This insulator brings a 10 kV stem out through the cover of an oil-filled transformer. Heights are from the cover's top, in mm.

- Cover: 7.9 thick, hole 74; the gasket on it is pressed to 2.4.
- Four claws press down at height 25, reaching in to 42 from the axis.
- Stem: 12.7 across, in a paper tube 22 across from -62 to 193. A cross pin through it, 5 thick and 40 long at -68, must be kept from turning.
- Top: a seal 36 across stands on your part at 232, under an insulating cap whose recess is 48 wide and starts at 228.
- Bottom: a disc 50 across, with a 24 spigot, is drawn against the end at -75. Oil must still get into the bore.

It must pass 35 kV for a minute and 75 kV impulse, and work in rain. The stem's nuts squeeze it lengthwise. Each transformer has three: 900 a year.

Rain and 10 kV on one surface call for glazed porcelain, which neither weathers nor tracks. The body is round, so it is turned from a clay blank before glazing and firing.

Three sheds, 134 mm across, stretch the surface path between cap and shoulder from 203 mm to about 350 mm. Their tops slope outward to shed water.

Firing scatters sizes by 3%, and glaze adds 0.2 mm a face. The 70 mm tail can thus reach 72.5 mm, inside the 74 mm hole, and the 26 mm bore can shrink to 24.8 mm, still over the disc's 24 mm spigot. At the top the bore narrows to 15 mm, which leaves a broad land for the seal. The shoulder is 104 mm across, so the claws reach 10 mm over it, directly above the gasket.

A keyway 8 mm wide and 13 mm deep holds the pin. It runs right across the tail, because the disc would cover one just long enough for the pin, and shut out the oil.

The part in OpenSCAD (millimetres):

```openscad
// HV porcelain. Its keyway runs right across the tail, and lets oil into the bore.

$fn = 180;

SEAL = 2.4;
HV_TAIL_D = 70;
HV_TAIL = 75;
HV_SHOULDER_D = 104;
HV_SHOULDER_Z = 25;
HV_BORE = 26;
HV_CORE_D = 64;
HV_SHED_D = 134;
HV_SHEDS = [99, 150, 201];
HV_NECK_D = 44;
HV_NECK_Z = 232;
// a shed's rim, below and above its height
SHED_UNDER = 4;
SHED_OVER = 3;
SHED_UNDER_R = 3;
SHED_OVER_R = 4;
// where it meets the core or the neck
HV_ROOT_UNDER = 10;
HV_ROOT_OVER = 20;
HV_ROOT_R = 8;
HV_NECK_OVER = 22;
HV_NECK_R = 3;
PORCELAIN_EDGE = 2;
HV_TAIL_R = 8;
HV_WAIST_D = 68;
HV_WAIST_R = 6;
HV_THROAT_D = 15;
HV_THROAT_Z = 207;
HV_BORE_TOP = 197;
KEY_W = 8;
KEY_DEPTH = 13;

function xy(p) = [p[0], p[1]];
function unit(v) = v / norm(v);

// The arc of radius r that rounds corner b between its neighbours a and c.
function arc(a, b, c, r) =
    let (
        u = unit(a - b),
        v = unit(c - b),
        m = unit(u + v),
        half = acos(u * v) / 2,
        centre = b + m * r / sin(half),
        middle = atan2(-m[1], -m[0]),
        sweep = (90 - half) * sign(cross(u, v)),
        steps = max(2, ceil($fn * abs(sweep) / 180))
    )
    [for (i = [0 : steps])
        let (t = middle + sweep * (1 - 2 * i / steps))
        centre + r * [cos(t), sin(t)]];

// A closed outline through the points; a third number rounds that corner.
module outline(points) {
    n = len(points);
    polygon([
        for (i = [0 : n - 1])
            let (p = points[i])
            each len(p) == 3
                ? arc(xy(points[(i + n - 1) % n]), xy(p), xy(points[(i + 1) % n]), p[2])
                : [p]
    ]);
}

// A piece revolved about z from its half section (radius, height, corner as in outline).
module turned(points) {
    rotate_extrude() outline(points);
}

function shed_rim(radius, z) = [
    [radius, z - SHED_UNDER, SHED_UNDER_R],
    [radius, z + SHED_OVER, SHED_OVER_R]
];

// With a round-cornered keyway of that length, for the stem's pin, in its lower end.
module keyed(low, length) {
    difference() {
        children();
        translate([0, 0, low])
            rotate([90, 0, 0])
                linear_extrude(height = length, center = true)
                    offset(r = PORCELAIN_EDGE)
                        square([KEY_W - 2 * PORCELAIN_EDGE, 2 * KEY_DEPTH - 2 * PORCELAIN_EDGE], center = true);
    }
}

core = HV_CORE_D / 2;
neck = HV_NECK_D / 2;
shoulder = HV_SHOULDER_D / 2;
tail = HV_TAIL_D / 2;
throat = HV_THROAT_D / 2;

edge = [
    [HV_BORE / 2, -HV_TAIL],
    [tail, -HV_TAIL, HV_TAIL_R],
    [tail, SEAL],
    [shoulder, SEAL, PORCELAIN_EDGE],
    [shoulder, HV_SHOULDER_Z, PORCELAIN_EDGE],
    [HV_WAIST_D / 2, HV_SHOULDER_Z, HV_WAIST_R],
    for (z = HV_SHEDS)
        let (root = z == HV_SHEDS[len(HV_SHEDS) - 1]
            ? [neck, z + HV_NECK_OVER, HV_NECK_R]
            : [core, z + HV_ROOT_OVER, HV_ROOT_R])
        each concat([[core, z - HV_ROOT_UNDER, HV_ROOT_R]], shed_rim(HV_SHED_D / 2, z), [root])
];

keyed(-HV_TAIL, HV_SHED_D)
    turned(concat(edge, [
        [neck, HV_NECK_Z, PORCELAIN_EDGE],
        [throat, HV_NECK_Z],
        [throat, HV_THROAT_Z],
        [HV_BORE / 2, HV_BORE_TOP]
    ]));
```
